A 3 t automated carrier has a middle bay for its electrics. This upright wall shuts the bay off from a drive wheel and props the lowered deck. The datum is the middle of the wall's foot, on the steel bed.

- Roof underside 225.4 mm up; side covers 638.1 mm to each side.
- Under the roof a rail runs along each side cover, 40 mm deep and 25 mm high.
- Motor and power leads need 250 × 70 mm openings centred at ±425 mm, 62.3 mm up. Signal leads need 80 × 30 mm at +157 mm, 54.3 mm up. Rubber sheets, glued to the wall with a 10 mm lap, close all these openings round the leads.
- Let out at least 50 cm² of cooling air, high up and away from the wheel, which sweeps from −280 to −20 mm.
- The deck can press down with 14.7 kN, through four 60 mm wide bars at ±140 and ±400 mm.
- Dry, dusty air; 120 a year.

The wall has to be a barrier, a prop and a lead passage at once, so I make it one flat plate of 4.76 mm S355, laser-cut and welded to the bed. No bends are needed.

It stops 1.5 mm short of the side covers. Notches in the upper corners clear the rails by the same amount. The lead openings have 10 mm corner radii.

For the air I cut 21 upright slots, 6 × 50 mm, at 12 mm pitch. Together they open 61 cm². They are centred at +140 mm and 184 mm up, beside the wheel's sweep.

One deck bar stands over these slots. Its share is 14.7 / 4 = 3.7 kN. About 30 mm of web remains under its 60 mm width, so the stress is 3,700 / (30 × 4.76) = 26 MPa. The 16 mm strip left above the slots spreads the load into the webs.

CAD program (FreeCAD, mm):

```python
"""Bulkhead. Shuts the middle bay off from a wheel and props the lowered deck; Y is the height above the bed. The fans' air leaves by its slots."""

import FreeCAD as App
import Part
from FreeCAD import Vector

T_COVER = 1.9
T_WALL = 4.76
T_BED = 12.7
HALF_W = 640
BAND_Z0 = 208
BAND_Z1 = 448
BED_Z = BAND_Z0 + T_BED
ROOF_Z = BAND_Z1 - T_COVER
ROOM_H = ROOF_Z - BED_Z
INNER_Y = HALF_W - T_COVER
BED_GAP = 1.5
LEAD_WINDOW = (250, 70)  # width, height
LEAD_WINDOW_AT = (425, 283)  # across from the middle, height above the floor
TRUNK_WINDOW = (80, 30)  # width, height
TRUNK_WINDOW_AT = (157, 275)  # across from the middle, height above the floor
OUTLET = (6, 50)  # width, height
OUTLET_AT = (140, 405)  # across from the middle, height above the floor; high, and out of the wheel's line
OUTLET_PITCH = 12
OUTLET_COUNT = 21
POST_D = 40
RAIL_H = 25
SIGNS = (-1, 1)


def window(w, h, x, y, r):
    """A rectangular opening with rounded corners, centred on (x, y)."""
    box = Part.makeBox(w, h, T_WALL, Vector(x - w / 2, y - h / 2, 0))
    return box.makeFillet(r, [e for e in box.Edges if e.BoundBox.ZLength > T_WALL / 2])


def slot(w, h, x, y):
    """An upright slot with round ends, centred on (x, y)."""
    r = w / 2
    y0, y1 = y - h / 2 + r, y + h / 2 - r
    wire = Part.Wire([
        Part.LineSegment(Vector(x + r, y0, 0), Vector(x + r, y1, 0)).toShape(),
        Part.Arc(Vector(x + r, y1, 0), Vector(x, y1 + r, 0), Vector(x - r, y1, 0)).toShape(),
        Part.LineSegment(Vector(x - r, y1, 0), Vector(x - r, y0, 0)).toShape(),
        Part.Arc(Vector(x - r, y0, 0), Vector(x, y0 - r, 0), Vector(x + r, y0, 0)).toShape(),
    ])
    return Part.Face(wire).extrude(Vector(0, 0, T_WALL))


half, over = INNER_Y - BED_GAP, ROOM_H - RAIL_H - BED_GAP
side = [(half, 0), (half, over), (half - POST_D, over), (half - POST_D, ROOM_H)]
corners = side + [(-y, z) for y, z in side[::-1]]
outline = Part.makePolygon([Vector(x, y, 0) for x, y in corners + corners[:1]])
piece = Part.Face(outline).extrude(Vector(0, 0, T_WALL))

openings = [window(*LEAD_WINDOW, s * LEAD_WINDOW_AT[0], LEAD_WINDOW_AT[1] - BED_Z, 10) for s in SIGNS]
openings.append(window(*TRUNK_WINDOW, TRUNK_WINDOW_AT[0], TRUNK_WINDOW_AT[1] - BED_Z, 10))
for i in range(OUTLET_COUNT):
    x = OUTLET_AT[0] + (i - (OUTLET_COUNT - 1) / 2) * OUTLET_PITCH
    openings.append(slot(*OUTLET, x, OUTLET_AT[1] - BED_Z))

result = piece.cut(openings)
Part.show(result)
```
